A clinic cart carries its electronics on three levels, and we want one part for all of them: 600 a year. The heaviest unit is 3.2 kg.

Datum: the front rail's centreline, on the cart's middle; x rearward, y across. Rails cross at x = 0 and 280. Each has M4 threads at y = 110 and −85; on the middle level the signs are reversed. Trays slide in from the front, between posts 268 mm apart. Room runs from x = −65 to 300.

The units stand on top, with four M4 threads each in their undersides (pattern; centre):
- 48 V supply: 150 × 50; 125, −62
- 24 V supply: 80 × 50; 80, 62
- 12 V supply: 56 × 50; 215, 62
- computer: 220 × 160; 140, 0
- arm controller: 90 × 140; 77, 0
- therapy generator: 70 × 100; 213, −48
- pump: 76 × 40; 213, 68

Indoor air, some vibration.

If one part is to serve every level, it needs every unit's holes. That costs only laser time: 28 holes for the units and eight for the rails, all 4.5 mm. The rail holes are at ±110 and ±85 on both rails, so the tray fits the normal and the reversed threads.

The sheet is 2 mm galvanised steel, 304 mm long and 258 mm wide, which leaves 5 mm to the posts on each side. Zinc protects it without paint.

Both long edges are bent up by 16 mm. Flat, the sheet would sag 0.4 mm under the computer if its 31 N stood in the middle of the 280 mm span. The lips raise the section's stiffness about 25 times, which keeps the edges to about 0.02 mm. Between them the sheet still bends: as a plate borne on all four sides, it gives about 0.17 mm under 31 N at its very centre. The computer's screws stand only 30 mm from the rails' centrelines, so it sags less than that. The lips point up, so that the underside lies flat on the rails. Two straight bends are all the press brake has to do.

The part in build123d (millimetres):

```python
"""Tray."""

import math
from collections import namedtuple
from functools import cache
from build123d import *

CLEAR = {2.5: 2.9, 3: 3.4, 4: 4.5, 5: 5.5, 6: 6.6, 8: 9}
POST_X = (-165, 115)
TRAY_X = (-180, 124)
TRAY_WIDE = 258
TRAY_T = 2
TRAY_LIP = 16
TRAY_SCREWS_Y = (110, -85)
Unit = namedtuple("Unit", "bought size screws tray at grams finish")
UNITS = {
    "Supply 48 V": Unit("medical power supply 48 V 350 W, 7.3 A, enclosed, 215 x 115 x 30", (215, 115, 30), (150, 50), 0, (-40, -62), 760, "aluminium"),
    "Supply 24 V": Unit("medical power supply 24 V 150 W, 6.5 A, enclosed", (129, 97, 30), (80, 50), 0, (-85, 62), 420, "aluminium"),
    "Supply 12 V": Unit("medical power supply 12 V 50 W, 4.2 A, enclosed", (99, 82, 30), (56, 50), 0, (50, 62), 250, "aluminium"),
    "Computer": Unit("fanless industrial computer 12 V 35 W with wired, wireless and mobile network", (260, 220, 55), (220, 160), 1, (-25, 0), 3200, "black anodised aluminium"),
    "Arm controller": Unit("robot arm controller 48 V with CAN master, terminator and braking resistor", (120, 200, 55), (90, 140), 2, (-88, 0), 1300, "grey paint"),
    "Therapy generator": Unit("isolated therapy generator 24 V 80 W: multipole heating, microcurrent, lamp output, serial temperature input, and a separate enable input that cuts the output when low or open", (100, 130, 50), (70, 100), 2, (48, -48), 900, "aluminium"),
    "Vacuum pump": Unit("diaphragm vacuum pump 24 V 15 W, 80 kPa, on rubber mounts, with pressure switch and a vent valve that opens without power", (100, 60, 70), (76, 40), 2, (48, 68), 920, "black plastic"),
}
UP = (Align.CENTER, Align.CENTER, Align.MIN)


def sin(angle):
    return math.sin(math.radians(angle))


def tan(angle):
    return math.tan(math.radians(angle))


def grid(dx, dy, at=(0, 0)):
    return [(at[0] + i * dx / 2, at[1] + j * dy / 2) for i in (-1, 1) for j in (-1, 1)]


def level(points, z, turn=Location()):
    """Places at height z that look up, unless turned."""
    return [Pos(x, y, z) * turn for x, y in points]


def path(corners, closed=False):
    """Lines through corners (x, y, r): r rounds a corner, and a negative r chamfers it."""
    points, runs = [Vector(*c[:2]) for c in corners], []
    for k, (p, corner) in enumerate(zip(points, corners)):
        r = corner[2] if len(corner) > 2 else 0
        back, on = (points[k - 1] - p).normalized(), (points[(k + 1) % len(points)] - p).normalized()
        half = back.get_angle(on) / 2
        reach = r / tan(half) if r > 0 else -r
        runs.append((p + back * reach, p + (back + on).normalized() * (r / sin(half) - r) if r > 0 else None, p + on * reach))
    edges = []
    for k, (a, middle, b) in enumerate(runs):
        if (b - a).length > 1e-6:
            edges.append(Edge.make_line(a, b) if middle is None else Edge.make_three_point_arc(a, middle, b))
        if closed or k + 1 < len(runs):
            edges.append(Edge.make_line(b, runs[(k + 1) % len(runs)][0]))
    return edges


def outline(corners, grow=0, on=Plane.XY):
    """The face inside such corners, grown all round."""
    wire = Wire(path(corners, closed=True))
    face = Face(wire.offset_2d(grow, Kind.INTERSECTION) if grow else wire)
    return on * (face if face.normal_at().Z > 0 else -face)


def disc(d, z0, z1, mode=Mode.ADD):
    with Locations((0, 0, min(z0, z1))):
        Cylinder(d / 2, abs(z1 - z0), align=UP, mode=mode)


def drill(places, d, depth, above=0):
    with Locations(*places):
        disc(d, -depth, above, Mode.SUBTRACT)


TRAY_HOLES = [(x, way * y) for x in POST_X for y in TRAY_SCREWS_Y for way in (-1, 1)]


def channel(half, leg, t, way):
    """A bent section: its web's outside on y = 0, its legs toward way."""
    return outline([(-half, way * leg), (-half, 0, 2 * t), (half, 0, 2 * t), (half, way * leg), (half - t, way * leg), (half - t, way * t, t), (t - half, way * t, t), (t - half, way * leg)])


def unit_holes(u):
    return grid(*u.screws, u.at)


def tray_holes():
    return sorted({*TRAY_HOLES, *(p for u in UNITS.values() for p in unit_holes(u))})


@cache
def make_tray():
    """One tray for all three levels, with the holes of every unit.

    x = 0 lies 165 behind the front rail's centreline, and z = 0 is the underside."""
    with BuildPart() as tray:
        extrude(Plane.YZ.offset(TRAY_X[0]) * channel(TRAY_WIDE / 2, TRAY_LIP, TRAY_T, 1), TRAY_X[1] - TRAY_X[0])
        drill(level(tray_holes(), TRAY_T), CLEAR[4], TRAY_T)
    return tray.part


result = make_tray()
```
